Background: a quadcopter's slide-in battery is a tray holding a lithium cell, closed for good by this lid. Datum: floor under the rotor centre, x left, y rearward, z up, mm.

- Tray rim at z 19.5: outside 27.6 wide, from y -16 to 32.3, walls 1.1. It carries a ridge, 0.3 high, for ultrasonic welding.
- The tray's front wall has a notch 8.4 wide for a socket whose top is at z 17.75. The lid must close the notch above it.
- A separate latch, 11 wide, is welded on top between y -10 and -1. Its sprung end reaches y 28.8, with its underside at z 22.8, and needs 2 of travel downwards.
- Canopy ribs run above at z 20.9, from x ±12.4 outwards.
- The owner pulls the battery out rearward by this piece, with up to 10 N, and should see which way it goes.
- It must resist fire from a cell fault. 100,000 a year.

The ribs above leave 1.4 mm over the rim, so the plate is 1.1 mm thick and 0.3 mm clear of them. Its front edge is bevelled to slip under. Flame-retardant PC-ABS, of a grade rated V-0 at 1.1 mm or thinner, goes out by itself once the flame is gone. That slows a fire, but it won't contain a cell in thermal runaway. It welds well to a tray of the same plastic; it is injection moulded.

Shallow tongues underneath sit 0.1 mm inside the tray's side and rear walls and help to place the lid for welding. They are 0.45 mm deep, so on the unmelted ridge they enter the tray by only 0.15 mm, and nothing stops the lid from sliding forward. The welding nest must therefore hold the lid's edges in line with the tray's. A deeper one at the front fills the notch down to 0.3 mm above the socket.

Two 1.6 mm pegs place the latch. The plate under its free end stays flat, which leaves 2.2 mm for its travel.

The pull loop is part of the lid, so the pull goes straight into the welded case. It starts behind the latch at y 29.4 and stands 5.5 mm out beyond the tray. Three beads at the rear edge add grip, and two arrows show the way out.

The model, in build123d:

```python
"""Battery lid."""

from build123d import *

DRAFT = 0.6  # the pull loop's sides, degrees
PLAY = 0.1
BODY_REAR = 32.3
CASE_HALF = 13.8
CASE_FRONT = -16
LID_Z = 19.5
CASE_TOP = 20.6
CASE_WALL = 1.1
LID_LEAD_IN = (0.4, 0.4)
CONTACT_Z = 15.45
CONTACT_W = 8
CONTACT_H = 4.6
LATCH_Z = 24.0
LATCH_ROOT_T = 2.3
LATCH_PEGS = [(-3, -4), (3, -4)]
LOOP_Y, LOOP_HALF, LOOP_END, LOOP_END_HALF, LOOP_END_Z, LOOP_END_T = 29.4, 4.9, 37.8, 2.9, 22.8, 1.9
UP = (Align.CENTER, Align.CENTER, Align.MIN)
SIDES = (1, -1)


def level(z):
    return Plane.XY.offset(z)


def anticlockwise(points):
    area = sum(a[0] * b[1] - a[1] * b[0] for a, b in zip(points, [*points[1:], points[0]]))
    return points if area > 0 else points[::-1]


def outline(points, plane=Plane.XY):
    with BuildSketch(plane) as sketch:
        Polygon(*anticlockwise(points), align=None)
    return sketch.sketch


def oblong(x0, x1, y0, y1, z):
    return outline([(x0, y0), (x1, y0), (x1, y1), (x0, y1)], level(z))


def both_sides(points):
    return points + [(-x, y) for x, y in reversed(points) if x]


def lead_in(y, z, size, way, up, half):
    """The wedge that bevels an edge which runs across at y and z; way and up point into the piece."""
    return extrude(outline([(y - way * size[0], z + 2 * up * size[1]), (y + 2 * way * size[0], z - up * size[1]), (y - way * size[0], z - up * size[1])], Plane.YZ), half, both=True, mode=Mode.PRIVATE)


def case_plan(inset, z):
    with BuildSketch(level(z)) as plan:
        with Locations((0, (CASE_FRONT + BODY_REAR) / 2)):
            RectangleRounded(2 * (CASE_HALF - inset), BODY_REAR - CASE_FRONT - 2 * inset, max(1.2 - inset, 0.3))
    return plan.sketch


with BuildPart() as lid:
    extrude(case_plan(0, LID_Z), CASE_TOP - LID_Z, taper=3)
    add(lead_in(CASE_FRONT, CASE_TOP, LID_LEAD_IN, 1, -1, CASE_HALF + 1), mode=Mode.SUBTRACT)
    # Tongues that pilot it in the tray and close the socket's notch
    with BuildSketch(level(LID_Z)):
        with Locations((0, BODY_REAR - CASE_WALL - 0.55)):
            Rectangle(16, 0.9)
        with Locations(*[(side * (CASE_HALF - CASE_WALL - 0.55), y) for side in SIDES for y in (-4, 24)]):
            Rectangle(0.9, 8)
    extrude(amount=-0.45)
    extrude(oblong(-CONTACT_W / 2, CONTACT_W / 2, CASE_FRONT + 0.05, CASE_FRONT + 0.05 + CASE_WALL, LID_Z), CONTACT_Z + CONTACT_H / 2 + 3 * PLAY - LID_Z)
    with Locations(*[(*p, CASE_TOP) for p in LATCH_PEGS]):
        Cylinder(0.8, LATCH_ROOT_T - 0.1, align=UP)
    # Three grip beads at the rear edge and two arrows that show the way out
    with BuildSketch(level(CASE_TOP)):
        with Locations((0, BODY_REAR - 0.65)):
            with GridLocations(9.15, 1, 3, 1):
                SlotOverall(5.6, 1.1)
    extrude(amount=0.25, taper=20)
    with BuildSketch(level(CASE_TOP)):
        with Locations((-7.5, 23.4), (7.5, 23.4)):
            RegularPolygon(1.05, 3, rotation=90)
    extrude(amount=0.25, taper=20)
    # Pull loop
    with BuildSketch(level(LID_Z)) as loop:
        Polygon(*both_sides([(LOOP_HALF, LOOP_Y), (LOOP_END_HALF, LOOP_END)]), align=None)
        fillet(loop.vertices().group_by(Axis.Y)[-1], 1.6)
        Polygon(*both_sides([(3.1, LOOP_Y + 1.1), (2.1, LOOP_END - 1.8)]), align=None, mode=Mode.SUBTRACT)
        fillet([v for v in loop.vertices() if abs(v.X) < 3.2 and LOOP_Y < v.Y < LOOP_END - 1.7], 1.0)
    ring = extrude(amount=LATCH_Z - LID_Z, taper=DRAFT, mode=Mode.PRIVATE)
    profile = [(LOOP_Y, LID_Z), (BODY_REAR, LID_Z), (LOOP_END, LOOP_END_Z - LOOP_END_T), (LOOP_END, LOOP_END_Z), (LOOP_Y, LOOP_END_Z + 0.4)]
    add(ring & extrude(outline(profile, Plane.YZ), LOOP_HALF + 1, both=True, mode=Mode.PRIVATE))

result = lid.part
```
